The motor of a small gearmotor sits in a plastic neck and must not slide out backward. Design the piece that keeps it there, fitted by hand without tools and removable.

Zero is the motor's rear face; distances run forward.

- Rear face: a 10 mm round boss stands 2 mm proud, and the turning shaft ends 0.5 mm beyond it.
- Motor: 15 mm over its two flats. Solder tags stick out on the side of one flat at 2 mm, 8 mm to each side of the middle and 0.4 mm thick.
- Neck: starts at 14.5 mm and is 17.4 mm wide in line with the flats. The gearbox steps outward at 25 mm.
- One lug in the middle of each side of the neck, 4 mm wide, from 18 to 22 mm. It rises as a ramp to 1.5 mm, with a square face at 22 mm.

When the car hits a wall the motor pulls with about 4 N. 24,000 a year.

The lugs already have ramps and square faces, so a U-shaped strap can snap over both. Its legs have to spring out and back without cracking, which suits polypropylene.

The strap is 0.9 mm thick. Each leg is 24.6 mm long and stops 0.4 mm short of the gearbox step. Passing a lug bends it by about 1.2 mm, a strain of 1.5 x 0.9 x 1.2/24.6² = 0.3 %, which it can take many times.

Each leg has a 4.6 mm square window for the 4 mm lug, with 0.3 mm of play all round. Beyond the window 2.3 mm of leg is left to catch the square face. Beside it, about 9.4 x 0.9 = 8.5 mm² carries half of the 4 N.

The width is about 14 mm, which passes between the solder tags with 0.9 mm to spare on each side. A 10.2 mm hole in the bridge fits over the motor's boss. The legs lean outward by 0.6°, so that the part leaves its core.

CAD program (FreeCAD, mm):

```python
"""Motor strap. Its origin is the middle of the motor's end cap, z pointing away from the gearbox."""

import math
import FreeCAD as App
import Part
from FreeCAD import Vector

BOX_W = 18.8
BOX_END = 27.5
NECK_W = 17.4
LUG_X = 30.5
LUG_L = 4
LUG_W = 4
STRAP_W, STRAP_T, STRAP_START, LATCH_PLAY = 14, 0.9, 27.9, 0.3
STRAP_INNER, STRAP_BEND, STRAP_DRAFT = NECK_W / 2 + 0.02, 1.2, 0.6
MOTOR_L = 25
MOTOR_TAIL_D = 10


def prism(points, direction):
    return Part.Face(Part.makePolygon(points + points[:1])).extrude(direction)


def bend_edges(shape, z):
    """The edges along y at height z."""
    return [e for e in shape.Edges if abs(e.CenterOfMass.y) < 1e-4 and abs(e.CenterOfMass.z - z) < 1e-4]


reach, inner = BOX_END + MOTOR_L - STRAP_START, STRAP_INNER
slope = math.tan(math.radians(STRAP_DRAFT))
lean = reach * slope

section = [(inner + lean + STRAP_T, -reach), (inner + STRAP_T, STRAP_T), (-inner - STRAP_T, STRAP_T), (-inner - lean - STRAP_T, -reach),
           (-inner - lean, -reach), (-inner, 0), (inner, 0), (inner + lean, -reach)]
strap = prism([Vector(x, -STRAP_W, z) for x, z in section], Vector(0, 2 * STRAP_W, 0))
strap = strap.makeFillet(STRAP_BEND, bend_edges(strap, 0))
strap = strap.makeFillet(STRAP_BEND + STRAP_T, bend_edges(strap, STRAP_T))

low = (STRAP_W + lean) / 2
high = low - (reach + STRAP_T) * slope
sides = [(-low, -reach), (low, -reach), (high, STRAP_T), (-high, STRAP_T)]
strap = strap.common(prism([Vector(-BOX_W, y, z) for y, z in sides], Vector(2 * BOX_W, 0, 0)))

hole = Part.makeCylinder(MOTOR_TAIL_D / 2 + 0.1, 3 * STRAP_T, Vector(0, 0, -STRAP_T))
lug_w, lug_l = LUG_W + 2 * LATCH_PLAY, LUG_L + 2 * LATCH_PLAY
window = Part.makeBox(2 * BOX_W, lug_w, lug_l,
                      Vector(-BOX_W, -lug_w / 2, LUG_X - LATCH_PLAY - BOX_END - MOTOR_L))

result = strap.cut(hole).cut(window)
Part.show(result)
```
